The scrubbing surface of a pool cleaner's roller wears out, and must be changed without taking the roller apart. It covers a tube 58 mm across and 129.5 long between two end flanges. Six hooks stand on the tube in one line, 21.6 mm apart, the first 10.8 from the end. Each is 9 mm wide along the tube and 2.6 thick, with a 12 mm wide barb that begins 2.2 above the surface. The tube's axis runs 50.1 mm above the pool floor, and the housing behind leaves a radius of 51.5. The roller turns at 167 rpm with 0.3 N m, in chlorinated water on tile, liner or concrete. Each machine has two: 80,000 a year.

To change in place, the mat has to open. I make it a wrap with one seam, in soft TPU that outlasts rubbing on concrete and lets the blades strip out of the mould's four segments. It must be a polyether grade, as polyester TPU breaks down in water.

The base is 2.3 mm thick, so the hooks' barbs, 2.2 above the tube, pinch it by 0.1, which soft TPU allows. Its bore is 0.3% under the tube so it lies tight. Along the seam the two edges end in tongues that lie between each other, three from each side. Every tongue has a slot 9.4 x 2.6 mm and buttons over one hook. The hooks also drive it: 0.3 N m at a radius of 29 mm is 10 N, under 2 N each.

Nineteen rows of blades stand 18 degrees apart, with the seam where a twentieth would be. Blades taper from 2 mm to 1 mm and reach a radius of 50.5, so they just bend on the floor and still clear the housing. Alternate rows are staggered by half a blade, so that one row sweeps the gaps of the last.

The model, in build123d:

```python
"""Brush mat. An open wrap: the tongues of its two edges lie between each other, and each is buttoned over a hook of the tube."""

from math import acos, radians, sin, tan
from build123d import *

DRAFT = 1
STRETCH = 0.003  # the mat's bore is this much smaller than the tube; the hooks hold it
BRUSH_R, BLADE_ROWS, BLADES, BLADE_GAP = 50.5, 20, 5, (5, 2.4)  # stretched onto the tube, each row bends back 0.5 on the floor; gaps at root and tip
TUBE_D = 58
TUBE_L = 129.5
MAT_T = 2.2
HOOKS, HOOK_W, HOOK_T, TONGUE_L, SEAM_GAP = 6, 9, 2.6, 5.5, 1.2  # the mat's seam: its tongues reach this far past the tube's hooks


def lean(rise, angle=DRAFT):
    return rise * tan(radians(angle))


X = Vector(1, 0, 0)
Y = Vector(0, 1, 0)


def side(x):
    return Plane((x, 0, 0), x_dir=Y, z_dir=X)


def outline(plane, corners):
    """The closed wire through the corners, rounded where they have a radius."""
    marks = []
    for a, b, c in zip([corners[-1], *corners], corners, [*corners[1:], corners[0]]):
        p = Vector(*b[:2])
        if len(b) < 3:
            marks.append([p])
            continue
        back, on = (Vector(*a[:2]) - p).normalized(), (Vector(*c[:2]) - p).normalized()
        half = acos(back.dot(on)) / 2
        reach = b[2] / tan(half)
        marks.append([p + back * reach, p + (back + on).normalized() * (b[2] / sin(half) - b[2]), p + on * reach])
    marks = [[plane.from_local_coords(p) for p in m] for m in marks]
    edges = []
    for m, following in zip(marks, [*marks[1:], marks[0]]):
        edges += [Edge.make_three_point_arc(*m)] if len(m) > 1 else []
        edges += [Edge.make_line(m[-1], following[0])] if (m[-1] - following[0]).length > 1e-6 else []
    return Wire(edges)


def sketch(plane, corners):
    return Face(outline(plane, corners))


def shifted(line, by, closed=False):
    """The outline moved to its left."""
    moved = []
    for k, b in enumerate(line):
        legs = [(line[k - 1], b)] * (k > 0 or closed) + [(b, line[(k + 1) % len(line)])] * (k < len(line) - 1 or closed)
        left = [Vector(p[1] - q[1], q[0] - p[0]).normalized() for p, q in legs]
        step = (left[0] + left[-1]) * (by / (1 + left[0].dot(left[-1])))
        turn = 1 if left[0].cross(left[-1]).Z > 0 else -1
        moved.append((b[0] + step.X, b[1] + step.Y, *(max(r - turn * by, 0.3) for r in b[2:])))
    return moved


def inset(corners, by):
    area = sum(a[0] * b[1] - a[1] * b[0] for a, b in zip(corners, [*corners[1:], corners[0]]))
    return shifted(corners, by if area > 0 else -by, closed=True)


def band(line, thickness):
    """A wall along an open outline, on its left."""
    return [*line, *shifted(line, thickness)[::-1]]


def oblong(u0, u1, v0, v1, *radius):
    return [(u0, v0, *radius), (u1, v0, *radius), (u1, v1, *radius), (u0, v1, *radius)]


def slab(plane, corners, depth, draft=0):
    """An extrusion that narrows by the draft as it leaves the plane."""
    if not draft:
        return Solid.extrude(sketch(plane, corners), plane.z_dir * depth)
    return Solid.make_loft([outline(plane, corners), outline(plane.offset(depth), inset(corners, lean(abs(depth), draft)))], ruled=True)


HOOK_PITCH = TUBE_L / HOOKS
HOOK_Z = [(k + 0.5) * HOOK_PITCH for k in range(HOOKS)]

r, pitch, step = TUBE_D / 2 + MAT_T, TUBE_L / BLADES, 360 / BLADE_ROWS
with BuildPart() as mat:
    with BuildSketch():
        Circle(r)
        Circle(TUBE_D / 2 * (1 - STRETCH), mode=Mode.SUBTRACT)
    extrude(amount=TUBE_L)
    blades = []
    for row in range(1, BLADE_ROWS):
        for k in range(BLADES + row % 2):
            start = (k - row % 2 / 2) * pitch
            ends = [outline(side(x), oblong(-half, half, max(start + gap / 2, 0), min(start + pitch - gap / 2, TUBE_L))) for x, half, gap in zip((r - 1, BRUSH_R), (1, 0.5), BLADE_GAP)]
            blades.append(Solid.make_loft(ends, ruled=True).rotate(Axis.Z, (row + 0.5) * step))
    add(blades)
    # the seam runs to and fro round the tongues, in place of the first row
    edges = [-1, *(k * HOOK_PITCH for k in range(1, HOOKS)), TUBE_L + 1]
    line = [((TONGUE_L + SEAM_GAP / 2) * (-1) ** k, z) for k in range(HOOKS) for z in edges[k:k + 2]]
    cuts = [band(shifted(line, -SEAM_GAP / 2), SEAM_GAP), *(oblong(-HOOK_T / 2, HOOK_T / 2, z - HOOK_W / 2 - 0.2, z + HOOK_W / 2 + 0.2) for z in HOOK_Z)]
    add([slab(side(r - 5), cut, 6).rotate(Axis.Z, step / 2) for cut in cuts], mode=Mode.SUBTRACT)

result = mat.part
```
